- Job: the thumb piece of a trimmer's switch. It also holds together the two parts that slide with it.
- Distances are measured forward from the body's axis.
- Panel: a recess of 12.3 x 6.3 mm with round ends, floor at 12, rim at 12.7.
- Slider, inside the body: flat back at 7.4.
- Both have two 2 mm holes, 6 apart along the stroke, in the middle of the recess.
- Behind the slider: the motor's flat at 6.0, which nothing may touch.
- Load: 3 N along the stroke from a wet or greasy thumb.
- Look: bright metal, as the one accent on a black body.
- 300,000 a year, joined in one quick step without loose fasteners.

Bright metal and a quick joint both point to ABS of a plating grade: it takes chrome, and its pegs can be melted into heads. The pegs are kept free of plating for that.

The visible part is a plate of 11.7 x 5.7 x 1.2 mm, 0.3 mm smaller all round than its recess. Its face stands 0.5 mm above the rim. For a wet thumb it has 21 domed dots, 0.9 mm across and 0.25 mm high.

Two 1.8 mm pegs pass through panel and slider. Behind the slider each gets a head of 3.2 x 0.85 mm, which ends 6.55 mm from the axis and so stays 0.55 mm clear of the motor. The head's plastic must come from the peg: 0.85 x (3.2 / 1.8)² = 2.7 mm of extra length before staking.

CAD program (FreeCAD, mm):

```python
"""Button. Its pegs pass through panel and slider; before staking they are longer and have no heads."""

import FreeCAD as App
import Part
from FreeCAD import Vector

FRONT = Vector(0, -1, 0)  # points at the user; a "depth" is measured from the axis along it
WALL = 1.2
BUTTON_W = 5.7
BUTTON_L = 11.7
BUTTON_DEPTH = 12
DOT_D, DOT_H, DOT_PITCH, DOT_ROW, DOT_CORNER = 0.9, 0.25, 1.5, 1.75, (1.25, 4.1)
PEG_D = 1.8
PEG_PITCH = 6
STAKE_D = 3.2
STAKE_H = 0.85
SLIDER_DEPTH = 7.4


def at(x, z, depth):
    return Vector(x, 0, z) + FRONT * depth


def pegs(diameter, depth, length):
    return [
        Part.makeCylinder(diameter / 2, length, at(0, end * PEG_PITCH / 2, depth), FRONT)
        for end in (-1, 1)
    ]


staked = True

face, ball = BUTTON_DEPTH + WALL, (DOT_D**2 / 4 + DOT_H**2) / (2 * DOT_H)
dots = [(0, row * DOT_PITCH) for row in range(-3, 4)]
dots += [(side * DOT_ROW, row * DOT_PITCH) for side in (-1, 1) for row in range(-2, 3)]
dots += [(side * DOT_CORNER[0], end * DOT_CORNER[1]) for side in (-1, 1) for end in (-1, 1)]

r, straight = BUTTON_W / 2, (BUTTON_L - BUTTON_W) / 2
a = at(r, -straight, BUTTON_DEPTH)
b = at(r, straight, BUTTON_DEPTH)
c = at(-r, straight, BUTTON_DEPTH)
d = at(-r, -straight, BUTTON_DEPTH)
outline = Part.Wire([
    Part.LineSegment(a, b).toShape(),
    Part.Arc(b, at(0, BUTTON_L / 2, BUTTON_DEPTH), c).toShape(),
    Part.LineSegment(c, d).toShape(),
    Part.Arc(d, at(0, -BUTTON_L / 2, BUTTON_DEPTH), a).toShape(),
])
button = Part.Face(outline).extrude(FRONT * WALL)
front_edges = [e for e in button.Edges if e.CenterOfMass.dot(FRONT) > face - 0.01]
button = button.makeFillet(0.5, front_edges)

button = button.multiFuse([Part.makeSphere(ball, at(x, z, face + DOT_H - ball)) for x, z in dots])
button = button.multiFuse(pegs(PEG_D, SLIDER_DEPTH, BUTTON_DEPTH - SLIDER_DEPTH))
end_d = STAKE_D if staked else PEG_D
end_h = STAKE_H * (STAKE_D / end_d) ** 2
button = button.multiFuse(pegs(end_d, SLIDER_DEPTH - end_h, end_h))

result = button.removeSplitter()
Part.show(result)
```
